If the control fails, a robot's turning column must be caught before it tears its cables. This part sticks out from the column and runs into a fixed buffer at either end of the travel.

Datum: the column's vertical axis.

- Column: cast iron, 168 mm radius. A vertical slot 40.1 mm wide has its flat floor at 158 mm radius.
- The floor has two M12 threads, 25 mm deep, one 12 mm above and one 12 mm below the buffers' centre height.
- Buffers: round, 50 mm across, centred at 197 mm radius. They must meet a flat face over their whole area.
- Force: 58 kN tangentially, from either side, rarely.
- Indoors, dusty.
- Yearly need: 600.

The buffer covers radii from 172 to 222 mm and is 50 mm high, so the dog stands 64 mm out from the slot's floor and is 50 mm high. It is 40 mm wide to key into the slot, whose walls take the blow instead of the screws' shanks.

At the slot's mouth, 58 kN on a 30 mm lever bends the 40 × 50 mm section, less two screw holes: 1 740 000 / 13 200 = 132 MPa. C45 bears that without hardening.

The same blow tries to tip the dog out of its slot with about 2 kN m. Two M12 screws of class 12.9 hold it down with some 118 kN on a 19 mm lever, or 2.2 kN m. Their heads sit in 20 mm counterbores 31 mm deep, which leaves 33 mm under them.

All sides are flat, so it is sawn from bright-drawn flat bar, 50 × 40 mm, milled at both ends and drilled. Such bar is 0 to 0.16 mm under size, so it enters the slot; hot-rolled bar can be 1 mm over.

The model, in CadQuery:

```python
"""Stop dog. Its origin is on the slot's floor, 158 mm from the column's axis, at the buffers' centre height; +Z points outward and +Y up."""

import cadquery as cq

CLEAR = {3: 3.4, 4: 4.5, 5: 5.5, 6: 6.6, 8: 9, 10: 11, 12: 13.5, 16: 18}
DOG = (40, 50, 64)
DOG_TAPS = [(0, -12), (0, 12)]
DOG_BOLTS = (CLEAR[12], 20, 31)  # diameter, then the counterbore (across, deep)

result = (
    cq.Workplane("XY")
    .box(*DOG, centered=(True, True, False))
    .faces(">Z")
    .workplane()
    .pushPoints(DOG_TAPS)
    .cboreHole(*DOG_BOLTS)
)
```
